- Spreads the light of small LEDs into a toy robot's two eyes and mouth, behind a dark visor.
- Datum: midway between the eyes, which are 24.8 mm apart.
- Visor: 2.65 mm thick. Its curved back falls away about 1.4 mm at 9 mm from the middle and 5.3 mm at 16.5 mm. Each eye opening is two arcs of radius 5.4 mm, 2.2 to 2.3 mm wide, left and right of the eye. The mouth opening runs from 6.8 to 15.3 mm below the datum, 9.8 mm wide at the top and 7.2 mm at the bottom.
- LEDs behind: 5.2 mm either side of each eye, and 9.4 mm below the datum.
- Opaque infrared tubes pass through: 5.5 mm at each eye, about 7.2 mm at the datum.
- Falls on the face press on it.
- 100,000 a year.

Five lit shapes must sit in their openings with no dark gaps, so one moulding carries them all. Milky polycarbonate scatters the light and survives falls.

The base is a plate about 1.5 mm thick and 39 mm wide that follows the visor's curved back. From it four eye arcs and the mouth stand 2.7 mm proud and end flush with the visor's face. They are some 0.08 mm smaller all round than their openings, so they locate the plate as well.

The mouth would be a thick lump that sinks as it cools. It is hollowed from behind, which leaves a 1.5 mm front and walls of about 1.4 mm, and the light of its LED spreads in the hollow.

Round holes pass the infrared tubes with a little play. The plate's ends are cut flat at the back, where the mould parts.

The model, in CadQuery:

```python
"""Face diffuser, where it sits in the robot: the datum is at x = 0, z = 158.9; z points up and the face looks toward -y."""

import math
import cadquery as cq

RIB_DRAFT = 0.6
LEAN = math.tan(math.radians(2))  # draft of the sculpted skins at their seam
THIN = 1.3  # walls of small and hidden mouldings
GAP = 0.15  # between mouldings that lie side by side
FAR = 60  # reach of a cut that runs right through
HEAD_ROWS = [(0, 136.6, 188, 30.2), (9, 137.6, 187, 28.9), (16.5, 140.3, 184.1, 25.4), (22, 144.2, 180.4, 21), (26, 148.6, 176, 15.4)]
HEAD_FULL = (0.6, 0)  # chin, crown
EYE_X = 12.4
EYE_Z = 158.9
EYE_ARC = (5.4, 2.1, 55)  # radius, width, half angle
MOUTH = [(-4.9, 152.1, 0.8), (-3.6, 143.6, 3), (3.6, 143.6, 3), (4.9, 152.1, 0.8)]
FACE_DEPTHS = (0.2, 2.85, 4.4)  # under the skin: the visor's face, its back, the diffuser's back
DIFFUSER_BACK_Y = -17.4
DIFFUSER = [(5.8, 146.6), (8, 150.4), (17, 152.8), (19.6, 156), (19.6, 162), (17, 165.2)]
NOSE_D = 5  # the infrared receiver looks through it
EYE_TUBE_D = 5.5  # round each infrared emitter, through diffuser and visor
SHROUD = 1.1  # the wall round the receiver


def polar(r, degrees, centre=(0, 0)):
    angle = math.radians(degrees)
    return centre[0] + r * math.cos(angle), centre[1] + r * math.sin(angle)


def both_sides(half, r):
    return [(x, z, r) for x, z in half] + [(-x, z, r) for x, z in reversed(half)]


def inset(points, by):
    """A counterclockwise outline of (x, z, corner radius) moved inward."""
    flat = [cq.Vector(x, z, 0) for x, z, _ in points]
    moved = []
    for k, p in enumerate(flat):
        a = (p - flat[k - 1]).normalized()
        b = (flat[(k + 1) % len(flat)] - p).normalized()
        q = p + cq.Vector(0, 0, 1).cross(a + b) * (by / (1 + a.dot(b)))
        moved.append((q.x, q.y, max(points[k][2] - math.copysign(1, a.cross(b).z) * by, 0.2)))
    return moved


def outline(points, y):
    """A closed wire through (x, z, corner radius) at that y."""
    flat = [cq.Vector(x, y, z) for x, z, _ in points]
    corners = []
    for k, p in enumerate(flat):
        a = (flat[k - 1] - p).normalized()
        b = (flat[(k + 1) % len(flat)] - p).normalized()
        r, half = points[k][2], a.getAngle(b) / 2
        reach = r / math.tan(half)
        corners.append((p + a * reach, p + (a + b).normalized() * (r / math.sin(half) - r), p + b * reach))
    edges = []
    for here, ahead in zip(corners, corners[1:] + corners[:1]):
        edges.append(cq.Edge.makeThreePointArc(*here))
        edges.append(cq.Edge.makeLine(here[-1], ahead[0]))
    return cq.Wire.assembleEdges(edges)


def taper(first, second, y0, y1):
    """A ruled solid from one outline at y0 to another at y1."""
    return cq.Solid.makeLoft([outline(first, y0), outline(second, y1)], True)


def arc_slot(at, r, width, middle, half, y):
    """The wire of a curved slot with round ends."""
    a, b, w = middle - half, middle + half, width / 2
    return (
        cq.Workplane("XZ", origin=(0, y, 0))
        .moveTo(*polar(r + w, a, at))
        .threePointArc(polar(r + w, middle, at), polar(r + w, b, at))
        .threePointArc(polar(w, b + 90, polar(r, b, at)), polar(r - w, b, at))
        .threePointArc(polar(r - w, middle, at), polar(r - w, a, at))
        .threePointArc(polar(w, a - 90, polar(r, a, at)), polar(r + w, a, at))
        .close()
        .val()
    )


def head_hull(wall):
    """The front of the head, that far inside its skin, lofted through arches that stand on the seam and run past it."""
    rows = [*((-x, *rest) for x, *rest in HEAD_ROWS[:0:-1]), *HEAD_ROWS]
    past = 1 + wall / 4
    wires = []
    for k, (x, z0, z1, depth) in enumerate(rows):
        a, b = rows[max(k - 1, 0)], rows[min(k + 1, len(rows) - 1)]
        step = [wall * math.hypot(1, (b[i] - a[i]) / (b[0] - a[0])) for i in (1, 2, 3)]
        z0, z1, depth = z0 + step[0], z1 - step[1], depth - step[2] + past
        poles = []
        for z, way, fullness in ((z0, 1, HEAD_FULL[0]), (z1, -1, HEAD_FULL[1])):
            full = fullness * (1 - (x / 30) ** 2)
            rise = 0.63 + 0.25 * full
            poles += [
                (z, 0),
                (z + way * LEAN * rise * depth, rise * depth),
                (z + way * (z1 - z0) * (0.19 - 0.14 * full), (1.6 - rise / 2) * depth),
            ][::way]
        poles = [cq.Vector(x, past - d, z) for z, d in poles]
        wires.append(cq.Wire.assembleEdges([cq.Edge.makeBezier(poles), cq.Edge.makeLine(poles[-1], poles[0])]))
    return cq.Workplane(obj=cq.Solid.makeLoft(wires))


def face_marks():
    """The eyes' arcs and the mouth, thinning toward the front."""
    r, width, half = EYE_ARC
    ends = ((-14, 0.1), (-33, -0.1))
    arcs = [
        cq.Solid.makeLoft([arc_slot((x, EYE_Z), r, width + 2 * g, middle, half, y) for y, g in ends], True)
        for x in (EYE_X, -EYE_X)
        for middle in (0, 180)
    ]
    return [*arcs, taper(inset(MOUTH, -0.1), inset(MOUTH, 0.1), -14, -33)]


face, front, back = FACE_DEPTHS

plate_outline = both_sides(DIFFUSER, 1)
plate = taper(plate_outline, inset(plate_outline, 21 * math.tan(math.radians(RIB_DRAFT))), -12, -33)
diffuser = head_hull(front + 0.04).intersect(cq.Workplane(obj=plate))

face_hull = head_hull(face)
for mark in face_marks():
    diffuser = diffuser.union(face_hull.intersect(cq.Workplane(obj=mark)))

behind = cq.Workplane("XY", origin=(-FAR, DIFFUSER_BACK_Y, 0)).box(2 * FAR, FAR - DIFFUSER_BACK_Y, 200, centered=False)

mouth_room = head_hull(face + 1.5).intersect(
    cq.Workplane(obj=taper(inset(MOUTH, THIN), inset(MOUTH, THIN + 0.2), -14, -33))
)

# holes for the noses of the infrared tubes at the eyes
eye_holes = (
    cq.Workplane("XZ", origin=(0, -18, 0))
    .pushPoints([(EYE_X, EYE_Z), (-EYE_X, EYE_Z)])
    .circle(EYE_TUBE_D / 2 + 0.08)
    .extrude(15, taper=RIB_DRAFT)
)

nose_hole = cq.Workplane("XZ", origin=(0, -14, EYE_Z)).circle(NOSE_D / 2 + SHROUD + GAP).extrude(19)

result = diffuser.cut(head_hull(back)).cut(behind).cut(mouth_room).cut(eye_holes).cut(nose_hole)
```
